At the end of a faucet's spout, a fitting has to hold a bought aerator that people unscrew for cleaning. The spout ends as a vertical tube, 15.9 mm outside and 12.7 inside, with 9 mm of straight length. The aerator is 23.5 across with an M22 x 1 inside thread; it screws 5.5 mm up past the fitting's lower face, which presses on a washer of 20.5 x 15. If the aerator clogs, the full 8.6 bar tries to push the fitting off the tube. It is seen from close by and always wet, and 10,000 are needed a year.

It is a small round piece with a thread, so it is turned from CW617N brass bar, buffed and chromed.

From above, a 16 mm socket 8 deep takes the tube. Clogged, the pressure pushes with 0.86 x 198 mm² = 170 N. The soldered surface is 16π x 8 = 400 mm², so the solder sees 0.4 MPa. The socket ends on a 3 mm floor with a 12.5 bore, close to the tube's own.

Below, the M22 x 1 thread is 4.5 long and starts with a 0.6 chamfer. A neck of 20.4, 2 mm long, gives the threading tool room to run out, and still leaves 2.2 mm of wall round the socket. The lower face covers the whole washer.

The aerator's edge stops 1 mm short of a bead 25 across, which is wider than the aerator and hides the joint from above. A 3 mm radius rounds the bead toward the tube.

The part in CadQuery (millimetres):

```python
"""Outlet ring."""

import cadquery as cq

M22X1 = (22, 1)
START_FINE = 0.6
SPOUT_SEAT = 16
SPOUT_BORE = 12.5
RING_D, RING_BEAD, RING_R = 25, 4.5, 3
RING_L, RING_SEAT_L, RING_NECK, RING_RELIEF = 11, 8, 20.4, 2  # M22x1 for the aerator

bead = RING_L - RING_BEAD
result = (
    cq.Workplane("XY")
    .circle(M22X1[0] / 2)
    .extrude(bead - RING_RELIEF)
    .faces(">Z")
    .workplane()
    .circle(RING_NECK / 2)
    .extrude(RING_RELIEF)
    .faces(">Z")
    .workplane()
    .circle(RING_D / 2)
    .extrude(RING_BEAD)
    .faces(">Z")
    .edges()
    .fillet(RING_R)
    .faces("<Z")
    .edges()
    .chamfer(START_FINE)
    .faces(">Z")
    .workplane(origin=(0, 0, RING_L))
    .cboreHole(SPOUT_BORE, SPOUT_SEAT, RING_SEAT_L)
)
```
